This link joins a painting robot's shoulder and elbow. Datum: shoulder axis at its reducer's output face; x rearward, y along the beam, z outward from that face to the robot's right (a left-handed set), in mm.

- Shoulder output: pilot 160 × 3, nine M12 on 130 (the first on x), 8 mm pin at radius 65, 20° above x, 60 cable passage.
- Steady bearing's stub: z 160, spigot 160, six M8 on 180.
- Elbow axis (−191, 982). Reducer: seat z 15, bore 176, twelve M8 on 202. Motor: 85.5 away at −31°, face z 72, pilot 70, four M6 on 90. Greased gears between. Motor cover: z 160, six M5: 80 from the elbow axis at 64°, 149° and −126°, and 76 from the motor's at 44°, −31° and −106°.
- Panel, M6, z 32: x −172/18 with y 531/783; x −150/10, y 215; x −95, y 590/720; (−30, 735).
- Panel skirt, M6: x −216, z 96, y 226/246/348.
- Hose guide, M8: x 58, y 420/695, z 58/134.
- Harness inside, flushed with air. Its clip's post: M6, radius 72, 60° above x, z 24.
- Valve island's leads: 24 mm hole at (−18, 642).
- Zero gauge's 4 mm pins: radius 119, 81° above x, z 160; head's rim at 179°, z 23.
- Peaks: shoulder 2,940 N m, elbow 1,090 N m.
- 300 yearly.

A closed box suits a link that bends, twists and carries a harness. I cast it in A356 round a sand core: 255 mm wide, 120 mm deep, with 7 mm walls. In the plain beam 2,940 N m gives about 9 MPa (section modulus 330 cm³). The hub's openings raise that several times, so the casting needs temper T6.

The mould parts at mid-depth, and both halves draft by 2° from there. The hose guide's pads follow: straight sides would drag on the mould over 38 mm each way, so the pads are 40 mm wide at the parting and lose 1.3 mm a side up to their rounded corners. Their faces and those of the skirt's pads are milled flat, so there the pattern has its 2° in the machining stock. The core is held through the openings for stub and motor.

At the shoulder the wall is 24 mm thick under the M12 screws. They go in from the far side: the stub's 160 mm opening passes 24 mm washers on the 130 mm circle.

The elbow's gear case is cast into the head, which saves a bolted joint and keeps reducer and motor seats in one piece. Panel, skirt and hose guide sit on small raised pads, so the flanks between them stay as cast under paint.

The part in build123d (millimetres):

```python
"""Lower arm. The origin lies on the shoulder axis, 170 from the reducer's output face, and z runs against the brief's: the brief's z is -170 - z."""

import math
from dataclasses import dataclass, replace
from itertools import pairwise
from build123d import *

def sin(degrees):
    return math.sin(math.radians(degrees))


def cos(degrees):
    return math.cos(math.radians(degrees))


def tan(degrees):
    return math.tan(math.radians(degrees))


def polar(radius, angle, centre=(0, 0)):
    return centre[0] + radius * cos(angle), centre[1] + radius * sin(angle)


def circle_of(diameter, count, start=0):
    return [polar(diameter / 2, start + 360 * k / count) for k in range(count)]


def grid_of(xs, ys):
    return [(x, y) for x in xs for y in ys]


SHOULDER_AHEAD, SHOULDER_HEIGHT = 150, 467
LOWER_ARM = 1000
ARM_LEAN = 3
BEAM_LEAN = 14  # the beam of the lower arm leans further than the line of its axes
SHOULDER_FACE = 170
ELBOW_FACE = 137
ELBOW_MOTOR_TURN = -31
ELBOW_SPOT = polar(LOWER_ARM, 90 + BEAM_LEAN - ARM_LEAN)
SIDE = Location(Plane.XZ)  # x rearward, y up, z from the arm toward the shoulder's reducer
ARM = SIDE * Location((-SHOULDER_AHEAD, SHOULDER_HEIGHT, 0), (0, 0, -BEAM_LEAN))  # y along the beam
DRIVE_3 = ARM * Location((*ELBOW_SPOT, -ELBOW_FACE), (0, 0, ELBOW_MOTOR_TURN)) * Rot(180, 0, 0)
FLIP = Rot(180, 0, 0)
PIN_FIT = 0.02
LEAD = 0.5  # lead-in chamfer
DRAFT = 2
PITCH = {3: 0.5, 4: 0.7, 5: 0.8, 6: 1, 8: 1.25, 10: 1.5, 12: 1.75, 16: 2, 20: 2.5}
CLEARANCE = {3: 3.4, 4: 4.5, 5: 5.5, 6: 6.6, 8: 9, 10: 11, 12: 13.5, 20: 22}
CAPTIVE_WASHER = {10: (18, 1.6), 12: (24, 2.5)}  # DIN 6900: outside, thickness
DRILL_POINT, JIG_POINT = 140, 118
ZERO_PIN = 4


@dataclass(frozen=True)
class Holes:
    """Like holes. Each place lies where a screw's head bears, with z out of the work."""

    places: list
    d: float
    depth: float
    kind: str = "drill"  # or tap, ream, bore
    through: bool = False
    pitch: float = 0
    seat: tuple = None  # counterbore or spot face: diameter, height above the place
    sink: float = 0  # countersink or lead-in: diameter at the place
    point: float = DRILL_POINT

    @property
    def drill_d(self):
        return {"tap": round(self.d - self.pitch, 2), "ream": round(self.d) - (0.15 if self.d < 13 else 0.25)}.get(self.kind, self.d)

    @property
    def drill_depth(self):
        return self.depth + (0 if self.through else 2 * self.pitch)

    def moved(self, frame):
        return replace(self, places=[frame * place for place in self.places])


def at(spots, z, down=False):
    """Places on a face at height z that looks up, or down."""
    return [Pos(*spot[:2], z) * FLIP if down else Pos(*spot[:2], z) for spot in spots]


def around(radius, z, angles):
    """Places on a cylinder about z, looking outward."""
    return [Rot(0, 0, angle) * Location((radius, 0, z), (0, 90, 0)) for angle in angles]


def under(places, depth):
    return [place * Pos(0, 0, -depth) for place in places]


def within(frame, places):
    return [frame * place for place in places]


def tapped(places, size, depth, through=False, pitch=0, seat=None):
    return Holes(places, size, depth, "tap", through, pitch or PITCH[size], seat)


def clear(places, size, depth, seat=None):
    return Holes(places, CLEARANCE[size], depth, through=True, seat=seat)


def reamed(places, d, depth, through=False, point=DRILL_POINT):
    return Holes(places, d, depth, "ream", through, point=point)


def bored(places, d, depth, lead=0):
    return Holes(places, d, depth, "bore", sink=d + 2 * lead if lead else 0)


def zero_hole(places, through=0):
    """Each axis has one in both its links, and stands at its zero when the gauge's pins enter the two"""
    return reamed(places, ZERO_PIN, through or ZERO_PIN, bool(through), JIG_POINT)


def drill(*groups):
    """Cuts groups of holes out of the part that is being built."""
    for holes in groups:
        r, above = holes.d / 2, holes.seat[1] if holes.seat else 0
        points = [(0, above), *([(holes.seat[0] / 2, above), (holes.seat[0] / 2, 0)] if holes.seat else [])]
        points += [(holes.sink / 2, 0), (r, r - holes.sink / 2)] if holes.sink else [(r, 0)]
        points.append((r, -holes.depth))
        if holes.through or holes.kind == "bore":
            points.append((0, -holes.depth))
        else:
            core = holes.drill_d / 2
            points += [(core, -holes.depth), (core, -holes.drill_depth)] if holes.kind == "tap" else []
            points.append((0, -holes.drill_depth - core / tan(holes.point / 2)))
        cutter = Solid.revolve(Face(Wire.make_polygon([(x, 0, z) for x, z in points])), 360, Axis.Z)
        add([place * cutter for place in holes.places], mode=Mode.SUBTRACT)


def oblong(x0, x1, y0, y1, r):
    return [(x0 + r, y0 + r, r), (x1 - r, y0 + r, r), (x1 - r, y1 - r, r), (x0 + r, y1 - r, r)]


def belt(circles, inset=0):
    """The closed wire that runs counter-clockwise round circles (x, y, r), and past the outside of those with a negative r."""
    circles = [(x, y, r - inset) for x, y, r in circles]
    if len(circles) == 1:
        return Pos(*circles[0][:2]) * Wire.make_circle(circles[0][2])
    ways = [math.degrees(math.atan2(y1 - y0, x1 - x0) - math.acos((r0 - r1) / math.hypot(x1 - x0, y1 - y0))) for (x0, y0, r0), (x1, y1, r1) in pairwise(circles + circles[:1])]
    edges = []
    for k, (x, y, r) in enumerate(circles):
        sweep = (ways[k] - ways[k - 1]) % 360 - (360 if r < 0 else 0)
        arc = [polar(r, ways[k - 1] + sweep * part, (x, y)) for part in (0, 0.5, 1)]
        *centre, radius = circles[(k + 1) % len(circles)]
        edges += [Edge.make_three_point_arc(*arc), Edge.make_line(arc[2], polar(radius, ways[k], centre))]
    return Wire(edges)


def patch(circles, z=0, inset=0):
    return Pos(0, 0, z) * Face(belt(circles, inset))


def block(circles, z0, z1, draft=0, edge=0, inset=0):
    """An outline drawn from z0 to z1, with draft, and with a radius on the edge where it ends."""
    with BuildPart() as body:
        extrude(patch(circles, 0, inset), abs(z1 - z0), taper=draft)
        if edge:
            fillet(faces().sort_by(Axis.Z)[-1].edges(), edge)
    return Pos(0, 0, z0) * (body.part if z1 > z0 else body.part.mirror(Plane.XY))


def rod(d, z0, z1, spot=(0, 0)):
    return Solid.make_cylinder(d / 2, abs(z1 - z0), Plane((*spot[:2], min(z0, z1))))


@dataclass(frozen=True)
class Drive:
    ratio: float
    length: float
    output_d: float
    output_spots: list
    output_screw: int
    output_pin: tuple  # radius and angle
    case_d: float
    flange: tuple  # diameter, from, to
    case_circle: float
    case_screw: int
    bore: float
    sleeve: tuple  # outside, bore, seal's outside
    hub: tuple  # centre gear: diameter, pilot for the wheel, bolt circle, screw
    module: float
    teeth: tuple  # pinion, wheel
    width: float
    cavity: tuple  # diameter, floor
    motor_face: float
    motor: tuple  # square, pilot, pilot's height, bolt circle, screw, flange thickness
    shaft: tuple  # diameter, key, keyway's depth in the hub, end screw, washer
    inlet: tuple  # for grease, in the gear case's rim: radius, z, slant, length
    idler: int = 0  # teeth of a gear between pinion and wheel

    @property
    def offset(self):
        return self.module * (sum(self.teeth) / 2 + self.idler)

    @property
    def idler_spot(self):
        return self.module * (self.teeth[1] + self.idler) / 2, 0

    @property
    def wheel_z(self):
        return self.length + 3

    @property
    def case_spots(self):
        return circle_of(self.case_circle, 12, 15)

    @property
    def motor_spots(self):
        return [(self.offset + x, y) for x, y in circle_of(self.motor[3], 4, 45)]

    @property
    def bosses(self):
        """In the gear cavity, under the motor's two inner screws: their threads stay blind."""
        return [block([(*spot, self.motor[4] + 2)], self.cavity[1] + 1, self.wheel_z + self.width + 3, 3) for spot in self.motor_spots[1:3]]

    @property
    def wheel_spots(self):
        return circle_of(self.hub[2], 6)

    @property
    def pin_place(self):
        return Rot(0, 0, self.output_pin[1]) * Pos(self.output_pin[0], 0, 0)

    @property
    def sleeve_spots(self):
        return circle_of(self.bore + 3 * SLEEVE_SCREW, 3, 60)

    @property
    def collar_d(self):
        return self.bore + 2 * SLEEVE_RIM


LARGE = Drive(ratio=36.75, length=73, output_d=160, output_spots=circle_of(130, 9), output_screw=12, output_pin=(65, 20), case_d=199, flange=(250, 30, 52),
              case_circle=230, case_screw=10, bore=76, sleeve=(60, 54, 80), hub=(110, 84, 97, 6), module=2, teeth=(20, 92), width=16, cavity=(194, 101), motor_face=113,
              motor=(130, 110, 5, 145, 8, 10), shaft=(19, 6, 2.8, 6, 22), inlet=(153.5, 60, 14, 60))
SMALL = Drive(ratio=32.54, length=68, output_d=135, output_spots=[polar(52, group + side) for group in (15, 135, 255) for side in (-11, 11)], output_screw=10,
              output_pin=(52, 195), case_d=176, flange=(222, 28, 48), case_circle=202, case_screw=8, bore=60, sleeve=(45, 40, 62), hub=(90, 66, 78, 5), module=1.5,
              teeth=(22, 92), width=14, cavity=(168, 93), motor_face=105, motor=(80, 70, 3, 90, 6, 8), shaft=(16, 5, 2.3, 5, 18), inlet=(119.5, 57, 24, 42))
OUTPUT_PILOT = 3
DOWEL = 8
DOWEL_LENGTH = 20
SEAL_WIDTH = 8
SLEEVE_RIM = 13
SLEEVE_SCREW = 4
CASE_SCREW = 35
MOTOR_CORD_RECESS = 1.2
GREASE_PLUG = (10, 1, 8)
GREASE_THREAD = 16
GREASE_WAY = 5
GREASE_IN = 180
GREASE_SINK, GREASE_FLAT = 5.5, oblong(-10, 6, -7, 7, 4)  # every plug lies so deep; there the elbow's steep inlet starts on a cast flat


def grease_inlet(drive):
    """New grease enters beside the spur gears, and drives the old through the cycloid stage to the outlet in the reducer's case."""
    radius, z, slant, length = drive.inlet
    places = [Rot(0, 0, GREASE_IN) * Location((radius, 0, z), (0, 90 + slant, 0))]
    return tapped(places, GREASE_PLUG[0], GREASE_THREAD, pitch=GREASE_PLUG[1]), Holes(under(places, GREASE_THREAD), GREASE_WAY, length - GREASE_THREAD, through=True)


def output_seat(drive, thickness, seat_height):
    """What a link needs to sit on a reducer's output, in the drive's frame: pilot, diamond pin's hole and screw holes."""
    screws = clear(at(drive.output_spots, -thickness, down=True), drive.output_screw, thickness, (CAPTIVE_WASHER[drive.output_screw][0] + 1, seat_height))
    return bored(at([(0, 0)], OUTPUT_PILOT), drive.output_d, OUTPUT_PILOT, LEAD), reamed([drive.pin_place], DOWEL - PIN_FIT, DOWEL_LENGTH / 2), screws


def reducer_seat(drive):
    """The reducer's side of a gear case, in the drive's frame."""
    face, floor = drive.flange[2], IDLER_AT if drive.idler else drive.length + 1
    return bored(at([(0, 0)], face, down=True), drive.case_d, floor - face, 1), tapped(at(drive.case_spots, face, down=True), drive.case_screw, CASE_SCREW - face + drive.flange[1] + 2 * PITCH[drive.case_screw])


def motor_seat(drive):
    """The motor's side of a gear case: its pilot, the pinion's room, the seal's seat, the sleeve's hole, screws and the O-ring's recess."""
    face, wall = drive.motor_face, drive.motor_face - drive.cavity[1]
    floor = IDLER_FLOOR if drive.idler else drive.length + 0.5  # without an idler, as here, the pinion's room runs out into the reducer's seat, and leaves no skin between them
    motor, middle = (at([(x, 0)], face) for x in (drive.offset, 0))
    return (bored(under(motor, MOTOR_CORD_RECESS), drive.motor[1], drive.motor[2] + 0.5 - MOTOR_CORD_RECESS, 0.3), bored(motor, drive.module * (drive.teeth[0] + 2) + 3, face - floor),
            bored(middle, drive.sleeve[2], SEAL_WIDTH + 0.5, 1), bored(middle, drive.sleeve[0] + 4, wall + 1),
            tapped(at(drive.motor_spots, face), drive.motor[4], drive.motor[4] + 4), bored(motor, drive.motor[1] + 4, MOTOR_CORD_RECESS))


CLIP_SCREW = 6
POST_STUD = 8
IDLER_AT = 75.5
IDLER_FLOOR = 74.5
WAIST_CABLE_HOLE = 60
SHOULDER_ZERO, ZERO_BOSS = (119, 70), 10  # radius and angle from the shoulder axis; the boss's radius
ARM_NEAR, ARM_PARTING, ARM_FAR, ARM_EDGE = -206, -266, -326, 14
ARM_WALL, HUB_WALL = 7, 24
ARM_REAR, ARM_FRONT, HEAD_RADIUS = 50, -205, 122
ON_ARM_2, ON_ARM_3 = Pos(0, 0, -SHOULDER_FACE), ARM.inverse() * DRIVE_3
MOTOR_SPOT = polar(SMALL.offset, ELBOW_MOTOR_TURN, ELBOW_SPOT)
ARM_OUTLINE = [(0, 0, 108), (ARM_REAR + 150, 200, -150), (ARM_REAR - 100, 790, 100), (*MOTOR_SPOT, 96), (*ELBOW_SPOT, HEAD_RADIUS), (ARM_FRONT - 60, 790, -60), (ARM_FRONT + 80, 190, 80)]
ARM_SEATS = ARM_FAR - 4  # the far side's machined faces
HUB_BOSS, HUB_OPENING, HUB_PAD, TRUNNION_SPOTS = 94, 160, 101, circle_of(180, 6)
MOTOR_PAD, MOTOR_OPENING = [(0, 0, 88), (SMALL.offset, 0, 84)], [(0, 0, 66), (SMALL.offset, 0, 62)]  # in the drive's frame
MOTOR_COVER_SPOTS = [polar(80, angle) for angle in (95, 180, 265)] + [polar(76, angle, (SMALL.offset, 0)) for angle in (-75, 0, 75)]
MOTOR_COVER_SEAT = -ARM_SEATS - ELBOW_FACE
PANEL_BACK, SHEET = ARM_NEAR + 4, 2
CAP_ROWS, CAP_COLUMNS = (531, 783), (-172, 18)
PANEL_SPOTS, ISLAND_SPOTS, ISLAND_FEED = grid_of((-150, 10), [215]), grid_of([-95], (590, 720)), (-18, 642)
FEED_HOLE = 24  # for the leads of the valve island
PANEL_BOND = (-30, 735)  # for the screw of the panel's bonding lead
PAD_SPOTS = grid_of(CAP_COLUMNS, CAP_ROWS) + PANEL_SPOTS + ISLAND_SPOTS + [PANEL_BOND]
GUIDE_FACE, GUIDE_ROWS, GUIDE_SCREW_PITCH = ARM_REAR + 8, (420, 695), 76
GUIDE_FRAME = Location(Plane((GUIDE_FACE, 0, ARM_PARTING), (0, 1, 0), (1, 0, 0)))  # x along the beam, z rearward
GUIDE_PAD = [(side * (10 - abs(y) * tan(DRAFT)), y, 10) for side, y in ((-1, -38), (1, -38), (1, 0), (1, 38), (-1, 38), (-1, 0))]  # widest at the mould's parting, with draft both ways from it
GUIDE_SPOTS = grid_of(GUIDE_ROWS, (-GUIDE_SCREW_PITCH / 2, GUIDE_SCREW_PITCH / 2))
SKIRT_FACE, SKIRT_SPOTS = -218, grid_of((226, 246, 348), [0])  # the panel's skirt is screwed to two pads on the front edge
SKIRT_FRAME = Location(Plane((SKIRT_FACE + SHEET, 0, ARM_PARTING), (0, 1, 0), (-1, 0, 0)))
SKIRT_PADS = [[(*spot, 9) for spot in spots] for spots in (SKIRT_SPOTS[:2], SKIRT_SPOTS[2:])]
ARM_HUB_SEAT = [holes.moved(ON_ARM_2) for holes in output_seat(LARGE, HUB_WALL, 4)]
ARM_CABLE_HOLE = bored(at([(0, 0)], -SHOULDER_FACE), WAIST_CABLE_HOLE, HUB_WALL + 4, 2)
ARM_TRUNNION_HOLES = bored(at([(0, 0)], ARM_SEATS, down=True), HUB_OPENING, 23, 1), tapped(at(TRUNNION_SPOTS, ARM_SEATS, down=True), 8, 14)
ARM_REDUCER_SEAT, ARM_MOTOR_SEAT = ([holes.moved(ON_ARM_3) for holes in seat(SMALL)] for seat in (reducer_seat, motor_seat))
ARM_COVER_THREADS = tapped(within(ON_ARM_3, at(MOTOR_COVER_SPOTS, MOTOR_COVER_SEAT)), 5, 10)
ARM_PANEL_HOLES = tapped(at(PAD_SPOTS, PANEL_BACK), 6, 13, True), Holes(at([ISLAND_FEED], PANEL_BACK), FEED_HOLE, 13, through=True)
ARM_GUIDE_THREADS = tapped(within(GUIDE_FRAME, at(GUIDE_SPOTS, 0)), 8, 22, True)
ARM_SKIRT_THREADS = tapped(within(SKIRT_FRAME, at(SKIRT_SPOTS, 0)), 6, 12)
ARM_POST_THREAD = tapped(at([polar(72, 60)], -SHOULDER_FACE - HUB_WALL, down=True), CLIP_SCREW, POST_STUD + 2, seat=(16, 6))
ARM_ZERO_SPOT, ELBOW_ZERO_ANGLE = polar(SHOULDER_ZERO[0], SHOULDER_ZERO[1] + BEAM_LEAN - ARM_LEAN), 150
ARM_ZERO = zero_hole(at([ARM_ZERO_SPOT], ARM_SEATS, down=True) + within(ON_ARM_3, around(HEAD_RADIUS - 4.5, SMALL.flange[2] + 8, [ELBOW_ZERO_ANGLE])))
ARM_GREASE_INLET = [holes.moved(ON_ARM_3) for holes in grease_inlet(SMALL)]


def grease_flat():
    """A notch in the head's rim, drafted toward the reducer: its floor lies square to the grease inlet, so that the drill starts true."""
    floor = ARM_GREASE_INLET[0].places[0] * Pos(0, 0, -GREASE_SINK)
    return Solid.make_loft([floor * belt(GREASE_FLAT), Pos(0, 0, 30) * floor * belt(GREASE_FLAT, -3)], ruled=True)


def arm_outer(stock=0):
    with BuildPart() as arm:
        add([block(ARM_OUTLINE, ARM_PARTING, side, DRAFT, ARM_EDGE) for side in (ARM_NEAR, ARM_FAR)])
        add(block([(0, 0, HUB_BOSS)], ARM_NEAR - 6, OUTPUT_PILOT - SHOULDER_FACE + stock, DRAFT))
        add(block([(*ELBOW_SPOT, HEAD_RADIUS - 4)], ARM_NEAR - 16, -ELBOW_FACE - SMALL.flange[2] + stock, DRAFT))
        add([block([(0, 0, HUB_PAD)], ARM_FAR + 16, ARM_SEATS - stock, DRAFT), block([(*ARM_ZERO_SPOT, ZERO_BOSS)], ARM_FAR + 4, ARM_SEATS, 3)])
        add(ON_ARM_3 * block(MOTOR_PAD, MOTOR_COVER_SEAT - 16, MOTOR_COVER_SEAT + stock, DRAFT, inset=-1))
        add([block([(*spot, 13)], ARM_NEAR - 4, PANEL_BACK + stock, 3) for spot in PAD_SPOTS])
        for row in GUIDE_ROWS:
            add(GUIDE_FRAME * Pos(row, 0, 0) * block(GUIDE_PAD, -14, stock))
        add([SKIRT_FRAME * block(pad, -14, stock) for pad in SKIRT_PADS])
        add(ON_ARM_3 * block([(0, 0, SMALL.cavity[0] / 2)], SMALL.flange[2] - 4, SMALL.cavity[1], DRAFT, 4), mode=Mode.SUBTRACT)
        add(within(ON_ARM_3, SMALL.bosses))
        add(grease_flat(), mode=Mode.SUBTRACT)
    return arm.part


def arm_room(stock=0):
    with BuildPart() as room:
        add([block(ARM_OUTLINE, ARM_PARTING, side, DRAFT, ARM_EDGE - ARM_WALL, ARM_WALL) for side in (ARM_NEAR - ARM_WALL, ARM_FAR + ARM_WALL)])
        add(ON_ARM_3 * block([(0, 0, 100), (SMALL.offset, 0, 50)], SMALL.flange[2], SMALL.motor_face - 2, 3, 3), mode=Mode.SUBTRACT)
        add(ON_ARM_3 * block(MOTOR_OPENING, SMALL.motor_face - 20, SMALL.motor_face + stock, 3, inset=4), mode=Mode.SUBTRACT)
        add(block([(0, 0, HUB_PAD - 2)], ARM_SEATS, ARM_SEATS + 22, 3), mode=Mode.SUBTRACT)
        add(ON_ARM_3 * block(MOTOR_PAD, MOTOR_COVER_SEAT, MOTOR_COVER_SEAT - 17, 3), mode=Mode.SUBTRACT)
        add(block([(0, 0, HUB_BOSS - 12)], ARM_NEAR - 12, -SHOULDER_FACE - HUB_WALL - 2, 3, 4))
        add([rod(HUB_OPENING - 6, ARM_SEATS + 30, ARM_SEATS - 3), ON_ARM_3 * block(MOTOR_OPENING, MOTOR_COVER_SEAT - 30, MOTOR_COVER_SEAT + 3)])
    return room.part


with BuildPart() as arm:
    add(arm_outer())
    add(arm_room(), mode=Mode.SUBTRACT)
    drill(*ARM_HUB_SEAT, ARM_CABLE_HOLE, *ARM_TRUNNION_HOLES, *ARM_REDUCER_SEAT, *ARM_MOTOR_SEAT, ARM_COVER_THREADS, *ARM_PANEL_HOLES, ARM_GUIDE_THREADS, ARM_SKIRT_THREADS,
          ARM_POST_THREAD, ARM_ZERO, *ARM_GREASE_INLET)

result = arm.part
```
